Dirt and water must stay out of a car lock's keyway when no key is in it, and this part closes the opening from behind. The opening, in a sheet cap, is a 6 x 2.4 mm slot crossed by a 4.2 mm round hole, both centred on the key's axis. Round it the cap is dished 0.6 mm inward: seen from behind, the dish is flat to 4.6 mm diameter and slopes back to the cap's level at 6.6 mm. The entering key pushes the part aside by 90 degrees. The lock's core has a seat 2 mm wide and 13.8 mm long, parallel to the slot, with its centreline 4.7 mm from the key's axis and its floor 1.9 mm behind the dish; the cap closes it. A small coil spring of 2.2 mm bore must fit round the hinge line beside the middle and push the part shut. The next piece inward lies 7.6 mm behind the hinge line. The part meets salt water and is rubbed by the key at every opening; 300,000 a year.

Flap and trunnions are one zinc die casting, parted through the trunnions' middle so that no slide is needed. Nickel plating gives it a hard, bright face against the key and the salt.

The flap is 7 mm wide and covers the slot by 0.5 mm at each end and the round hole by at least 0.3 mm. In the middle it is 1.8 mm thick, the same as the trunnions' diameter, so it lies flat against the dish round the hole and the trunnions still turn freely in the 2 mm seat. Their overall length of 13.6 mm leaves 0.2 mm of end play.

A flat flap does not close the slot's ends: they lie on the dish's slope, where the cap stands 0.4 mm off such a flap, and dirt and water can get in. So the flap's outer face follows the dish: it rises from nothing at 2.3 mm from the key's axis to 0.5 mm at 3.3 mm, and runs level from there to the edge. The dish itself rises 0.6 mm, so a gap of 0.07 mm is left at the slot's ends, and the flap still seats round the hole first.

Between flap and hinge line the part narrows to a neck 2.2 mm wide. That leaves the axle bare on both sides, and the spring's coil goes on one of them. The flap's far edge is 7.2 mm from the hinge line, so when it swings inward it passes about 0.3 mm clear of the piece behind.

The part in FreeCAD (millimetres):

```python
"""Shutter. The x axis is the hinge line; the key's axis is at y = -4.7, and the cap lies toward +z."""

import FreeCAD as App
import Part
from FreeCAD import Vector

KEY_W = 6
FLAP_T = 1.8
FLAP_Y = 4.7
FLAP_AXLE = 13.6
DISH_R = 2.3  # the flat of the cap's dish
END_RISE = 0.5  # of the flap's outer face, over the next 1 mm from the key's axis

# A flap behind the keyway
flap = Part.makeBox(
    KEY_W + 1,
    4.9,
    FLAP_T + END_RISE,
    Vector(-(KEY_W + 1) / 2, 2.4 - FLAP_Y - 4.9, -FLAP_T / 2),
)
upright = [e for e in flap.Edges if e.BoundBox.ZLength > FLAP_T]
flap = flap.makeFillet(2, [e for e in upright if e.CenterOfMass.y < -FLAP_Y])
upright = [e for e in flap.Edges if e.BoundBox.ZLength > FLAP_T]
flap = flap.makeFillet(1.5, [e for e in upright if e.CenterOfMass.y > -FLAP_Y])

neck = Part.makeBox(2 * 1.1, FLAP_Y, FLAP_T, Vector(-1.1, -FLAP_Y, -FLAP_T / 2))

# The axle's seam is turned to +y, away from the neck
axle = Part.makeCylinder(FLAP_T / 2, FLAP_AXLE, Vector(-FLAP_AXLE / 2, 0, 0), Vector(1, 0, 0))
axle.rotate(Vector(0, 0, 0), Vector(1, 0, 0), -90)

# Hollows the outer face to follow the dish; the cone runs on past the flap's top
dish = Part.makeCone(DISH_R, DISH_R + 2, 2 * END_RISE, Vector(0, -FLAP_Y, FLAP_T / 2))

result = flap.fuse(neck).fuse(axle).removeSplitter().cut(dish).removeSplitter()
Part.show(result)
```
